- Housing of the outlet tap on a siphon hose.
- Datum: the flow line (x) crosses the plug's axis (z) at 0; the handle is at +z.
- Plug (stiff PP): taper of 1 degree a side, 18.36 mm at z = 0, narrowing toward −z, from z = 11.5 to −6.5. It has a 6.5 mm cross hole.
- Two sprung hooks on the plug, 17.8 mm across, with their holding faces at z = −12.05 and necks 16.5 mm across. They end at z = −14 and let go at a firm, twisting pull on the handle.
- Stop lug on the plug: 22.8 mm across, 20 degrees wide, z = 7 to 11.5, centred at −135 degrees when open and −45 degrees when shut.
- Hose: soft PVC, 8 × 11 mm, warmed and pushed on by hand at −x, with no clamp.
- The outlet at +x enters a 16 mm bottle mouth by at least 20 mm.
- Seals 0.15 bar; the plug pushes outward with up to 13 N.
- Bears 1.2 bar for a moment, when the siphon's pump is pressed with 30 N while the tap is shut.
- 50,000 a year.

No separate gasket is needed if the housing itself is the soft part. It is LDPE, injection moulded, with a seat of 18.12 mm at z = 0. The plug stretches it by 0.24 mm. Holding both diameters to ±0.07 mm keeps the fit between 0.10 and 0.38 mm. The tightest taps turn stiffly when new. The loosest grip the plug at about 2.3 bar when new (200 MPa × 0.10 / 18.1 / 4.7, for a ring of 18.1 × 23 mm), which is above the pump's 1.2 bar. LDPE relaxes by half or more, so an old, loose tap may weep while the pump is pressed against it, but still holds 0.15 bar.

One core forms the whole taper, so no seam crosses the seat. Behind it, a 16.8 mm lip at z = −12 catches the hooks by 0.5 mm a side, and lets them go at a firm, twisting pull on the handle. Fingers can't pinch them from behind: they end flush with the housing's back, with 1.35 mm round their necks. A 110 degree notch in the front rim gives the 20 degree lug its 90 degrees.

The hose barb has a 7.8 mm nose and four crests, from 9.6 to 10.8 mm, and ends at a 13 mm ridge, 22 mm in. The spout is 10.5 mm across and stands 38 mm clear of the 23 mm housing. Both ports taper from 6.8 to 6.1 mm so that their cores draw.

CAD program (OpenSCAD, mm):

```openscad
// Tap body.

$fn = 96;
eps = 0.01;

DRAFT_ANGLE = 0.6;  // on bores and walls, a side
DRAFT = tan(DRAFT_ANGLE);
EDGE_R = 0.6;
STEM_D = 10.5;
BARB_PITCH = 5;
TAP_BARBS = 4;
// under the hose
BARB_CREST = 9.6;
BARB_STEP = 0.4;
BARB_DEPTH = 0.4;
BARB_LAND = 0.5;
BARB_ROOT_R = 0.3;
NOSE_D = 7.8;
NOSE_L = 1.2;
// the ridge that ends the tap's barb
HOSE_STOP_D = 13;
HOSE_STOP_FACE_D = 12;
HOSE_STOP_L = 3;
// at each mouth
PORT_D = 6.8;
PORT_DRAFT = tan(0.5);
TAP_REACH = 50;
HOUSING_D = 23;
HOUSING_FRONT = 11;
HOUSING_BACK = -14;
HOUSING_R = 1.2;
PLUG_D = 18.5;
MOUTH_D = 19;
WING_Z = 11.5;
PLUG_TAPER = tan(1);
SEAT_TOP = 6.5;
SEAT_END = -6.5;
SEAT_SPARE = 1;
// the lip in the housing
CATCH_Z = -12;
CATCH_D = 16.8;
CATCH_LAND = 0.5;
CATCH_RECESS_D = 19;
HOOK = 0.5;
HOOK_RAMP = 0.05;
TAP_TURN = 90;
LUG_AT = -135;
LUG_ARC = 20;
HOSE_ON_TAP = 22;
HOOK_SLOPE = HOOK_RAMP / HOOK;

// Arc of radius r that rounds the corner p between its neighbours a and b.
function corner(a, p, b, r, steps = 16) =
    let (
        u = (a - p) / norm(a - p),
        v = (b - p) / norm(b - p),
        half = acos(u * v) / 2,
        centre = p + (u + v) / norm(u + v) * r / sin(half),
        from = p + u * r / tan(half) - centre,
        start = atan2(from.y, from.x),
        turn = -sign(cross(u, v)) * (180 - 2 * half)
    )
    [for (i = [0:steps]) centre + r * [cos(start + turn * i / steps), sin(start + turn * i / steps)]];

function flat(p) = [p[0], p[1]];

// Outline with each point that has a third value rounded to that radius.
function rounded(line) = [
    for (i = [0:len(line) - 1])
        each is_undef(line[i][2])
            ? [line[i]]
            : corner(flat(line[i - 1]), flat(line[i]), flat(line[i + 1]), line[i][2])
];

// Outline (x, r) of a hose barb that points along -x, from its nose to its last root.
// The roots behind the crests are round.
function barb(tip, count) = [
    [tip, NOSE_D / 2],
    [tip + NOSE_L, BARB_CREST / 2 - BARB_DEPTH],
    for (k = [0:count - 1])
        let (x = tip + (k + 1) * BARB_PITCH, crest = (BARB_CREST + k * BARB_STEP) / 2)
        each [[x - BARB_LAND, crest], [x, crest], [x, crest - BARB_DEPTH, BARB_ROOT_R]]
];

// Radius of the tap's tapered bore at z.
function plug_seat(z) = PLUG_D / 2 - PLUG_TAPER * (HOUSING_FRONT - z);

// A drafted wedge from WING_Z down to foot that starts at the tap's open stop: the notch for the plug's lug.
module sector(d, arc, foot) {
    first = LUG_AT - LUG_ARC / 2;
    steps = 24;
    outline = [
        [0, 0],
        for (i = [0:steps]) d / 2 * [cos(first + arc * i / steps), sin(first + arc * i / steps)]
    ];
    hull() {
        translate([0, 0, WING_Z])
            linear_extrude(eps)
                polygon(outline);
        translate([0, 0, foot])
            linear_extrude(eps)
                offset(delta = -DRAFT * (WING_Z - foot))
                    polygon(outline);
    }
}

// A drafted passage along x, from its mouth to the origin.
module port(mouth, d = PORT_D) {
    rotate([0, sign(mouth) * 90, 0])
        cylinder(
            h = abs(mouth) + eps,
            r1 = d / 2 - PORT_DRAFT * abs(mouth),
            r2 = d / 2 + PORT_DRAFT * eps
        );
}

// A lead-in, the plug's tapered seat, and the lip that its bead snaps behind.
module tap_bore() {
    lip = CATCH_D / 2;
    recess = CATCH_RECESS_D / 2;
    seat_foot = SEAT_END - SEAT_SPARE;
    rotate_extrude()
        polygon([
            [0, HOUSING_BACK - eps],
            [recess + 0.1, HOUSING_BACK - eps],
            [recess + 0.1, HOUSING_BACK],
            [recess, CATCH_Z - (recess - lip) * HOOK_SLOPE],
            [lip, CATCH_Z],
            [lip, CATCH_Z + CATCH_LAND],
            [plug_seat(seat_foot), seat_foot],
            [plug_seat(SEAT_TOP), SEAT_TOP],
            [MOUTH_D / 2, HOUSING_FRONT],
            [MOUTH_D / 2, HOUSING_FRONT + eps],
            [0, HOUSING_FRONT + eps]
        ]);
}

module housing() {
    r = HOUSING_D / 2;
    rotate_extrude()
        polygon(rounded([
            [0, HOUSING_BACK],
            [r + DRAFT * HOUSING_BACK, HOUSING_BACK, HOUSING_R],
            [r, 0],
            [r - DRAFT * HOUSING_FRONT, HOUSING_FRONT],
            [0, HOUSING_FRONT]
        ]));
}

module pipe() {
    tail = barb(-TAP_REACH, TAP_BARBS);
    face = HOSE_ON_TAP - TAP_REACH;
    back = face + HOSE_STOP_L;
    outline = rounded([
        [TAP_REACH, 0],
        [TAP_REACH, STEM_D / 2, EDGE_R],
        [back, STEM_D / 2],
        [back, HOSE_STOP_D / 2],
        [face, HOSE_STOP_FACE_D / 2],
        [face, STEM_D / 2],
        for (i = [len(tail) - 1:-1:0]) tail[i],
        [-TAP_REACH, 0]
    ]);
    rotate([0, 90, 0])
        rotate_extrude()
            polygon([for (p = outline) [p.y, p.x]]);
}

difference() {
    union() {
        housing();
        pipe();
    }
    tap_bore();
    port(-TAP_REACH);
    port(TAP_REACH);
    sector(HOUSING_D + 2, TAP_TURN + LUG_ARC, SEAT_TOP);
}
```
